This ring clamps the outer rings of a ball screw's bearing pair into their block and resists 2.1 kN of outward thrust. Taking the block's outer face as zero, the outer ring (28 mm diameter) lies 3 mm inside, M4 threads sit on a 36 mm circle at 45°, and a 22 mm round locknut turns with the screw from 6 mm outward. A belt housing with a 7 mm back wall bolts to the same face and has a 44 mm bore around the ring, by which it must be centred on the screw; 300 rings are needed a year.

The ring must clamp and also centre the housing, so both diameters have to share one axis. It is turned from C45, with spigot, seat face and rim cut in one chucking, then drilled in a jig and blackened.

The spigot is 27.97 mm in diameter and 3.5 mm long, against a depth of 3 mm. The flange therefore stands 0.5 mm off the block, and the screws always press on the bearings. Each of the four M4 screws carries about 520 N of the thrust.

The rim is 43.97 mm, a close fit in the housing's bore. With a 6 mm flange and the 0.5 mm gap it ends 6.5 mm out, inside the 7 mm wall.

The bore is 23 mm and clears the turning locknut by 0.5 mm all round.

The model, in build123d:

```python
"""Retainer. Clamps the outer rings; its rim is the belt housing's pilot.

z points outward from the flange's inner face, which lies 0.5 mm outside the block's outer face.
"""

import math
from dataclasses import dataclass
from build123d import *

lead_in = 0.5
shaft_play = 0.03
m4_clear = 4.5
fixed_bearing = (12, 17, 28, 8)
retainer_d, retainer_t, retainer_bore, retainer_circle, spigot_l = 44, 6, 23, 36, 3.5
COARSE = {2.5: 0.45, 3: 0.5, 4: 0.7, 5: 0.8, 6: 1}
PZ = (0, 0, 1)


@dataclass
class Holes:
    """Like holes that open on one face: drilled, tapped or reamed, with a countersink or a counterbore (diameter, depth)."""

    name: str
    kind: str
    d: float
    depth: float
    face: tuple
    at: list
    through: bool = False
    sink: float = 0
    seat: tuple = ()
    run: float = 0  # the drilled depth, where it is not the usual one

    @property
    def pitch(self):
        return COARSE[self.d]

    @property
    def drill_d(self):
        return round(self.d - {"drill": 0, "ream": 0.2}[self.kind] if self.kind != "tap" else self.d - self.pitch + 0.001, 1)

    @property
    def drill_depth(self):
        return self.run or self.depth + (0 if self.through or self.kind == "drill" else 1 if self.kind == "ream" else 2.5 * self.pitch)

    def places(self, lift=0):
        """Where a screw or pin sits in each hole, so far above the face."""
        return [Location(Plane(at, z_dir=self.face)) * Pos(0, 0, lift) for at in self.at]


def circle(d, count, start):
    return [(d / 2 * math.cos(a), d / 2 * math.sin(a)) for a in (math.radians(start + 360 * k / count) for k in range(count))]


retainer_holes = Holes("fixing holes", "drill", m4_clear, retainer_t, PZ, [(x, y, retainer_t) for x, y in circle(retainer_circle, 4, 45)], True)


def outline(points):
    """A sketch through corners (u, v), or (u, v, radius) where they are rounded."""
    turn = sum(a[0] * b[1] - a[1] * b[0] for a, b in zip(points, [*points[1:], points[0]]))
    with BuildSketch() as sketch:
        Polygon(*[p[:2] for p in (points if turn > 0 else points[::-1])], align=None)
        for u, v, radius in (p for p in points if len(p) == 3 and p[2]):
            fillet(sketch.vertices().sort_by_distance((u, v, 0))[0], radius)
    return sketch.sketch


def spun(profile):
    """A solid of revolution about z from its (radius, z) profile."""
    with BuildPart() as solid:
        revolve(Plane.XZ * outline(profile), Axis.Z)
    return solid.part


def cut_holes(*patterns):
    """Cuts hole patterns into the part that is being built."""
    for holes in patterns:
        r, core = holes.d / 2, holes.drill_d / 2
        sink = holes.sink / 2 or (r + 0.3 if holes.kind == "ream" else 0)
        mouth = [(holes.seat[0] / 2, 0), (holes.seat[0] / 2, -holes.seat[1]), (r, -holes.seat[1])] if holes.seat else [(sink, 0), (r, r - sink)] if sink else [(r, 0)]
        point = [(0, -holes.depth)] if holes.through else [(core, -holes.depth), (core, -holes.drill_depth), (0, -holes.drill_depth - 0.6 * core)]
        with Locations(*holes.places()):
            add(spun(list(dict.fromkeys([(0, 0), *mouth, (r, -holes.depth), *point]))), mode=Mode.SUBTRACT)


def retainer_profile():
    bore, spigot, rim, edge = retainer_bore / 2, (fixed_bearing[2] - shaft_play) / 2, (retainer_d - shaft_play) / 2, lead_in
    return [(bore, -spigot_l), (spigot - edge, -spigot_l), (spigot, edge - spigot_l), (spigot, 0), (rim, 0), (rim, retainer_t - edge), (rim - edge, retainer_t), (bore, retainer_t)]


with BuildPart() as retainer:
    revolve(Plane.XZ * outline(retainer_profile()), Axis.Z)
    cut_holes(retainer_holes)

result = retainer.part
```
